- A spring cylinder helps a robot's lower arm carry its load. This part is the cylinder's body, between a head and a foot.
- Datum: the end at the head; lengths run towards the foot.
- Head and foot: discs 200.85 mm across and 24 mm wide, flush with the body's ends at 0 and 640 mm. Each has six M8 threads in its rim, 60° apart, 12 mm from the body's end.
- Between them a piston slides on a plastic guide band 200.3 mm across. The outer spring is 192 mm across.
- The springs push the foot away from the head with up to 12.1 kN. Off the robot, with the piston against the head, they still push with about 2.1 kN and need 94 mm to relax.
- The robot's arm passes 115 mm from the cylinder's axis; screw heads must clear it too.
- Dusty hall, three shifts, 300 a year.

The body is a plain tube in tension with a good bore. Stock steel tube, 209.55 x 4.76 mm, comes close to that: its bore of about 200.0 mm needs only honing to 200.4 mm for the guide band. It is sawn to 640 mm.

Both ends are opened to 201 mm over 24 mm. Head and foot slide in with 0.15 mm of play and cannot pass the small step behind the seat.

Twelve 8.4 mm holes take the M8 screws. The six at each end carry the springs' 12.1 kN. On the 4.3 mm wall left at the seat, the bearing pressure is 12,100 / (6 × 8 × 4.3) = 59 MPa, well below the steel's 235 MPa. Welded ends would save the screws, but the springs could then not be changed. Off the robot the springs still push with about 2.1 kN, enough to throw out an end as its last screws leave. So head and foot are held in a press with at least 100 mm of travel before any of these screws is undone, and a warning on the tube must say so.

The tube's radius is 105 mm. That leaves 10 mm to the arm, enough for low screw heads. Paint protects the outside.

The model, in build123d:

```python
"""Balancer can, along z: its end at the head lies at z = 60, its end at the foot at z = 700."""

import math
from collections import namedtuple
from build123d import *

STOCK = 4
LEAD_IN = 0.8
PITCH = {3: 0.5, 4: 0.7, 5: 0.8, 6: 1, 8: 1.25, 10: 1.5, 12: 1.75, 16: 2, 20: 2.5, 24: 3, 36: 2, 13.16: 1.337}
X = Vector(1, 0, 0)
Y = Vector(0, 1, 0)
Hole = namedtuple("Hole", "at along d depth thread fine sink point", defaults=[0, 0, 0, 0.364])  # drilled from at; thread: its length, if it is tapped; fine: a fine pitch; sink: a countersink
Bore = namedtuple("Bore", "at along d depth core", defaults=[0])  # flat-bottomed, from at; core: the opening that is there before
Pad = namedtuple("Pad", "at along d core", defaults=[0])  # a round face through at, cut from outside
Spigot = namedtuple("Spigot", "at along d depth clear")  # a round boss, cut free to the diameter clear
Groove = namedtuple("Groove", "at along d width depth")  # in a face; d is its middle
Sink = namedtuple("Sink", "at along d height")  # a counterbore whose floor is at


def polar(radius, angle, z=0):
    return Vector(radius * math.cos(math.radians(angle)), radius * math.sin(math.radians(angle)), z)


def facing(at, way):
    """The place at a point whose z points along way; its x follows the part's x, or the part's y where way runs close to x."""
    way = Vector(way)
    return Plane(origin=at, x_dir=Y if abs(way.X) > 0.9 else X - way * way.X, z_dir=way).location


def corners(length, width):
    return [(i * length / 2, j * width / 2) for i, j in ((1, 1), (-1, 1), (-1, -1), (1, -1))]


def turned(profile, rounds=()):
    """A profile of (radius, z) turned about z; rounds: (index of a corner, its radius)."""
    with BuildPart() as part:
        with BuildSketch(Plane.XZ) as section:
            Polygon(*profile, align=None)
            for index, radius in rounds:
                fillet(section.vertices().sort_by_distance(profile[index])[0], radius)
        revolve(axis=Axis.Z)
    return part.part


def ring(bore, outside, z0, z1):
    return turned([(bore / 2, z0), (outside / 2, z0), (outside / 2, z1), (bore / 2, z1)])


def pitch_of(hole):
    return hole.fine or PITCH[hole.d]


def drill_of(hole):
    return round(hole.d - pitch_of(hole), 1) if hole.thread else hole.d


def cutter(cut):
    """What a machined feature takes away."""
    r = cut.d / 2
    if isinstance(cut, Pad):
        profile = [(0, 0), (r, 0), (r, -STOCK - 2), (0, -STOCK - 2)]
    elif isinstance(cut, Groove):
        profile = [(r + u, v) for u, v in corners(cut.width, 2 * cut.depth)]
    elif isinstance(cut, Sink):
        profile = [(0, 0), (r, 0), (r, -cut.height - 0.2), (0, -cut.height - 0.2)]
    elif isinstance(cut, Bore):
        profile = [(0, -0.2), (r + LEAD_IN + 0.2, -0.2), (r, LEAD_IN), (r, cut.depth), (0, cut.depth)]
    elif isinstance(cut, Spigot):
        profile = [(r - LEAD_IN - 0.2, -0.2), (cut.clear / 2, -0.2), (cut.clear / 2, cut.depth), (r, cut.depth), (r, LEAD_IN)]
    else:
        core = drill_of(cut) / 2
        wall = [(r, cut.thread), (core, cut.thread), (core, cut.depth)] if 0 < cut.thread < cut.depth else [(r, cut.depth)]
        mouth = [(cut.sink / 2, 0), (r, cut.sink / 2 - r)] if cut.sink else [(r, 0)]
        profile = [(0, 0), *mouth, *wall, (0, cut.depth + core * cut.point)]
    return facing(cut.at, cut.along) * turned(profile)


CAN_D, CAN_WALL, CAN_START, CAN_END, CAN_END_WIDTH = 209.55, 4.76, 60, 700, 24
CAN_BORE, CAN_SEAT, CAN_SEATS = 200.4, 201, (CAN_START, CAN_END - CAN_END_WIDTH)
CAN_SCREWS = [polar(CAN_D / 2, 60 * k, z + CAN_END_WIDTH / 2) for z in CAN_SEATS for k in range(6)]
CAN_HOLES = [Hole(p, Vector(-p.X, -p.Y).normalized(), 8.4, CAN_WALL + 1) for p in CAN_SCREWS]
blank = ring(CAN_BORE, CAN_D, CAN_START, CAN_END) - [ring(0, CAN_SEAT, z, z + CAN_END_WIDTH) for z in CAN_SEATS]
cuts = CAN_HOLES

with BuildPart() as part:
    add(blank)
    for kind in (Pad, Spigot, Bore, Groove, Sink, Hole):
        if cutters := [cutter(cut) for cut in cuts if isinstance(cut, kind)]:
            add(cutters, mode=Mode.SUBTRACT)

result = part.part
```
